- Clamps a bolted copper joint that carries 630 A inside a 12 kV breaker.
- Two M10 bolts, one 24 mm above the other, pass through the copper from the far side. Only their heads can be reached with a tool, so this side must take the threads without being held.
- Datum: the lower bolt's axis. The copper's flat face reaches from 16 mm below it to 38 mm above it and is at least 40 mm wide. In some joints the outer layer is a pack of thin foils, which point pressure would mark.
- The bolts are tightened to the full load of a standard M10 nut, which is 8.4 mm high.
- Sheltered air in a vented tank, at line voltage, warm from the current.
- 9,000 a year.

One plate with two tapped holes replaces two nuts. Neither bolt can turn it, because the other holds it, so no spanner is needed behind the joint.

It is 10 mm thick. That gives more thread than a standard nut's 8.4 mm, and it makes the plate stiff enough to spread the bolts' force over the foils. S355 carries the threads; copper would be too soft for them.

The shape is a strip with round ends, 22 mm wide and 46 mm long. It ends 11 mm beyond each bolt, inside the 16 and 14 mm of flat copper available. The round ends also leave no sharp corners in the outline, which is welcome at line voltage.

At 9,000 a year, plates are laser-cut close together from sheet, then tapped and zinc-plated. The plate only clamps; the current passes between the copper faces.

CAD program (CadQuery, mm):

```python
"""Lap plate."""

import cadquery as cq

LAP_ZS = (226, 250)
LAP_PLATE_T = 10
LAP_BOLTS = [(0, z) for z in LAP_ZS]


def lap_strip(hole, t):
    length = LAP_ZS[1] - LAP_ZS[0]
    return (
        cq.Workplane("YZ")
        .center(0, sum(LAP_ZS) / 2)
        .slot2D(length + 22, 22, 90)
        .extrude(t)
        .cut(cq.Workplane("YZ").pushPoints(LAP_BOLTS).circle(hole / 2).extrude(t))
    )


def make_lap_plate():
    """The nut of a lap's two bolts; it spreads their force over the copper.
    The lower bolt's axis, the brief's datum, lies at y = 0, z = 226."""
    return lap_strip(10, LAP_PLATE_T)


result = make_lap_plate()
```
